This end frame closes a robot carriage that wraps round an overhead rail, and ties its plates and sheets together. Heights count from the carriage's underside, widths from its middle. It stands on a 6 mm floor (M3 screws at ±115) and carries the end of a 6 mm deck, 168 wide, top at 115 (M4 at 0 and ±30). From 8 mm above the deck upwards, ±79 stays free for the rail, and 1.5 mm channel walls end at ±82.5 to 84. Outer covers lie at ±128.5 and 238.5 (M4 on top at ±92, M3 at the sides at 10 and 230); their lips hang into the channel at ±79 to 80.5, down to 228, with foam between lip and channel wall. A foam-sealed end cap screws on with M4 at ±105, heights 15 and 226. It also holds a 16 mm panel socket at (-15, 88) and a 24 × 34 aerial at (12, 74). Cables and panel fittings need room through it. 400 a year.

Floor, deck and covers all screw into this part's edge, so thickness comes first. At 8 mm, an M4 thread in the edge keeps 2 mm of metal on both sides. I cut the outline from 6061 plate by laser, then mill one rebate and tap face and edges in a jig.

The rebate is half the thickness, 4 mm. The channel walls end in it, so the outer half covers their cut ends. Along the channel, that outer half forms a land which backs the cap's rim, and the foam is squeezed there too. Near the top the edge steps back to leave room for the cover's lip.

The middle is mostly open: a 220 × 66 mm window for cables, a notch at the floor for panel fittings, and a slot in each upright. A 62 mm wide tongue hangs into the window and carries socket and aerial, with a 10 mm hole for the aerial's lead.

CAD program (build123d, mm):

```python
"""Bulkhead. End frame, flat; x across, y up as in the carriage, z outward. Its lands back the cap's rim all along the rail channel."""

from build123d import *

FOAM_GAP = 2
BODY_W = 260
BODY_H = 240
PLATE, SHEET, BULKHEAD_T = 6, 1.5, 8
CHANNEL_X, DECK_Z = 79, 115  # half width and floor of the rail channel
COVER_R = 3.5
COVER_LIP = 12
WALL_X = CHANNEL_X + SHEET + FOAM_GAP  # inner face of a channel wall
DECK_X = WALL_X + SHEET
TOE_X = 72
TOE_H = 4
DECK_SCREW_X, FLOOR_SCREW_X, COVER_SCREW_X = (-30, 0, 30), 115, 92
CORNER_SCREW_Z = (10, 230)  # in the side covers' corners
CAP_SOCKET_AT = (-15, 88)
CAP_SOCKET_D = 16
AERIAL_LEAD_AT = (12, 83)
AERIAL_HOLE = 10
CAP_SCREW_AT = [(x, z) for x in (-105, 105) for z in (15, 226)]
X, Y, Z = Vector(1, 0, 0), Vector(0, 1, 0), Vector(0, 0, 1)
UNDER = (Align.CENTER, Align.CENTER, Align.MAX)
CUT = Mode.SUBTRACT
SIDES = (1, -1)


def frame(origin, way, across=None):
    return Plane(origin, x_dir=across, z_dir=way).location


def facing(way, points):
    return [frame(p, way) for p in points]


def level(spots, z):
    return [(x, y, z) for x, y in spots]


def drill(way, points, d, depth, sink=0, recess=None):
    """Holes in a face that looks along way, with a countersink or lead-in of diameter sink, or a counterbore (d, depth)."""
    with Locations(*facing(way, points)):
        Cylinder(d / 2, depth, align=UNDER, mode=CUT)
        if sink:
            Cone(d / 2, sink / 2, (sink - d) / 2, align=UNDER, mode=CUT)
        if recess:
            Cylinder(recess[0] / 2, recess[1], align=UNDER, mode=CUT)


def block(xs, ys, zs, mode=Mode.ADD):
    with Locations((sum(xs) / 2, sum(ys) / 2, sum(zs) / 2)):
        Box(abs(xs[1] - xs[0]), abs(ys[1] - ys[0]), abs(zs[1] - zs[0]), mode=mode)


half, top, bay, slot, lip = BODY_W / 2 - SHEET, BODY_H - SHEET, DECK_Z - PLATE, DECK_Z + 0.1, BODY_H - COVER_LIP
side = [(half, PLATE), (half, top), (WALL_X, top), (WALL_X, lip + 2), (WALL_X - SHEET, lip + 2), (WALL_X - SHEET, lip - 0.5), (CHANNEL_X, lip - 0.5),
        (CHANNEL_X, DECK_Z + 2 * TOE_H), (CHANNEL_X - TOE_H, DECK_Z + TOE_H), (TOE_X, DECK_Z + TOE_H), (TOE_X, slot), (DECK_X + 0.1, slot), (DECK_X + 0.1, bay)]
with BuildPart() as bulkhead:
    with BuildSketch(Plane.XY.offset(-BULKHEAD_T / 2)) as outline:
        Polygon(*side, *[(-x, y) for x, y in side[::-1]], align=None)
        fillet(outline.vertices().group_by(Axis.Y)[-1], COVER_R + 0.5)
        with Locations((0, 57)):
            RectangleRounded(220, 66, 10, mode=CUT)
        with Locations((0, 76)):  # tongue for the cap's socket and the aerial
            RectangleRounded(62, 46, 5)
        with Locations((0, PLATE)):  # room for the panel fittings on the floor
            RectangleRounded(110, 60, 6, mode=CUT)
        with Locations(*[(s * 104, 160) for s in SIDES]):
            RectangleRounded(20, 104, 9, mode=CUT)
    extrude(amount=BULKHEAD_T)
    block((-DECK_X, DECK_X), (DECK_Z, top), (-BULKHEAD_T / 2, 0), CUT)
    drill(Z, level([CAP_SOCKET_AT], BULKHEAD_T / 2), CAP_SOCKET_D + 0.2, BULKHEAD_T)
    drill(Z, level([AERIAL_LEAD_AT], BULKHEAD_T / 2), AERIAL_HOLE, BULKHEAD_T)
    drill(Z, level(CAP_SCREW_AT, BULKHEAD_T / 2), 4, BULKHEAD_T)  # M4
    drill(Y, [(x, bay, 0) for x in DECK_SCREW_X], 4, 13)  # M4
    drill(Y, [(s * COVER_SCREW_X, top, 0) for s in SIDES], 4, 11.5)  # M4
    for s in SIDES:
        drill(X * s, [(s * half, z, 0) for z in CORNER_SCREW_Z], 3, 9)  # M3
    drill(-Y, [(s * FLOOR_SCREW_X, PLATE, 0) for s in SIDES], 3, 8.5)  # M3

result = bulkhead.part
```
